- Job: a smoked, see-through window in the chest of a toy robot. It is styling only.
- Datum: the flat on the body behind the window, z = 0, with z pointing out.
- Body and chest plate leave a slot from z = 0 to 1.2 mm for the window's edge. The plate is 1.6 mm thick in front of that.
- Opening at the plate's back, as x, y in mm: (9.0, 15.5), (13.4, 12.6), (15.4, -9.2), (8.9, -14.0), (-12.5, -4.0), (-7.7, 10.3), corners 2 mm.
- The opening's walls lean 33°, so at the plate's front the whole opening lies 1.0 mm further toward -x.
- Behind the plate there is about 1 mm of room all round the opening.
- It gets pressed by fingers, indoors.
- 100,000 a year.

The window has to be see-through and take a child's thumb, so it is injection-moulded polycarbonate, tinted in the pellet.

A flange 1.0 mm thick lies in the 1.2 mm slot and reaches 0.5 mm past the opening. Plate and body trap it, so it needs no glue or screws.

The opening moves 1.0 mm sideways through the plate, and an upright side set in by 0.6 mm would hit its outer edge. The dome's sides therefore slope at 45° and draw in faster than the opening moves. They also release freely from the mould.

The top is part of a sphere of 42 mm radius. The back is hollowed to follow it, which leaves about 1.7 mm at the crown and 1.3 mm on the slopes, even enough to avoid sink marks. Hexagons 0.3 mm high at a 3 mm pitch cover the face. They start inside the flange, and their sides are upright. If they started 0.2 mm above it, the corners of four at the rim would jut out over the slope by up to 0.2 mm and catch in the mould.

CAD program (FreeCAD, mm):

```python
"""Left window."""

import math
import FreeCAD as App
import Part
from FreeCAD import Vector


def sin(degrees):
    return math.sin(math.radians(degrees))


def cos(degrees):
    return math.cos(math.radians(degrees))


def tan(degrees):
    return math.tan(math.radians(degrees))


def polar(r, degrees, centre):
    return centre[0] + r * cos(degrees), centre[1] + r * sin(degrees)


WALL = 1.6
PANE = [(35, 69.4, 2), (38.8, 66.6, 2), (41.4, 44.8, 2), (36.2, 40, 2), (17.8, 50, 2), (21.2, 64.3, 2)]
PANE_AT, PANE_TURN, PANE_TILT, PANE_FLANGE, PANE_DOME, COMB = (29, -24.8, 54), 33, 4.5, 1, 3, 3
PANE_CROWN, PANE_R = (2, 0), 42  # the top of the dome, and its radius


def grown(points, by):
    """A clockwise convex outline moved outward, with its corner radii."""
    n, out = len(points), []
    for i, (x, y, r) in enumerate(points):
        p = Vector(x, y, 0)
        a = (p - Vector(*points[i - 1][:2], 0)).normalize()
        b = (Vector(*points[(i + 1) % n][:2], 0) - p).normalize()
        step = Vector(-a.y - b.y, a.x + b.x, 0) * (by / max(1 + a.dot(b), 0.4))
        out.append((x + step.x, y + step.y, max(r + by, 0.2)))
    return out


def ring(points, w, grow=0):
    """An outline at height w, a closed wire of lines and corner arcs."""
    points = grown(points, grow)
    spots = [Vector(x, y, w) for x, y, _ in points]
    n, ends, edges = len(spots), [], []
    for i, spot in enumerate(spots):
        a, b = spots[i - 1] - spot, spots[(i + 1) % n] - spot
        half = a.getAngle(b) / 2
        back = min(points[i][2] / math.tan(half), 0.49 * a.Length, 0.49 * b.Length)
        a.normalize()
        b.normalize()
        middle = spot + (a + b).normalize() * (back * (1 - math.sin(half)) / math.cos(half))
        ends.append((spot + a * back, middle, spot + b * back))
    for i in range(n):
        edges.append(Part.Arc(*ends[i]).toShape())
        edges.append(Part.LineSegment(ends[i][2], ends[(i + 1) % n][0]).toShape())
    return Part.Wire(edges)


def mound(points, levels):
    """A solid through one outline at several (height, growth)."""
    return Part.makeLoft([ring(points, w, grow) for w, grow in levels], True, True)


def dome(outline, foot, high, inside):
    """A mound with sloping sides under a spherical crown."""
    sides = mound(outline, [(foot, -inside), (foot + high + 0.1, -inside - high)])
    crown = Part.makeSphere(PANE_R, Vector(*PANE_CROWN, foot + high - PANE_R), Vector(0, 1, 0))
    return sides.common(crown)


def hexagon(centre, w0, w1):
    """One cell of the honeycomb, from w0 to w1."""
    points = [Vector(*polar(COMB / 2 - 0.1, 30 + 60 * k, centre), w0) for k in range(6)]
    return Part.Face(Part.makePolygon(points + points[:1])).extrude(Vector(0, 0, w1 - w0))


def make_left_window():
    """A shallow smoked dome with a flange and a honeycomb face."""
    outline = []
    for x, z, r in PANE:
        v = (z - PANE_AT[2]) / cos(PANE_TILT)
        u = (x - PANE_AT[0] + v * sin(PANE_TURN) * sin(PANE_TILT)) / cos(PANE_TURN) + WALL * tan(PANE_TURN)
        outline.append((u, v, r))

    field = Part.Face(ring(outline, 0, -2))
    cells = [(COMB * (i + k % 2 / 2), COMB * cos(30) * k) for i in range(-7, 8) for k in range(-8, 9)]
    cells = [c for c in cells if field.isInside(Vector(*c, 0), 1e-6, True)]

    flange = Part.Face(ring(outline, 0, 0.5)).extrude(Vector(0, 0, PANE_FLANGE))
    form = flange.fuse(dome(outline, PANE_FLANGE - 0.1, PANE_DOME, 0.6))

    # the hexagons start inside the flange, so that no corner overhangs the slope
    comb = dome(outline, PANE_FLANGE - 0.1, PANE_DOME + 0.3, 0.3).common(
        Part.makeCompound([hexagon(c, PANE_FLANGE / 2, 6) for c in cells]))
    form = form.multiFuse(comb.Solids)

    hollow = dome(outline, -0.8, PANE_DOME, 0.7)
    return form.cut(hollow)


result = make_left_window()
Part.show(result)
```
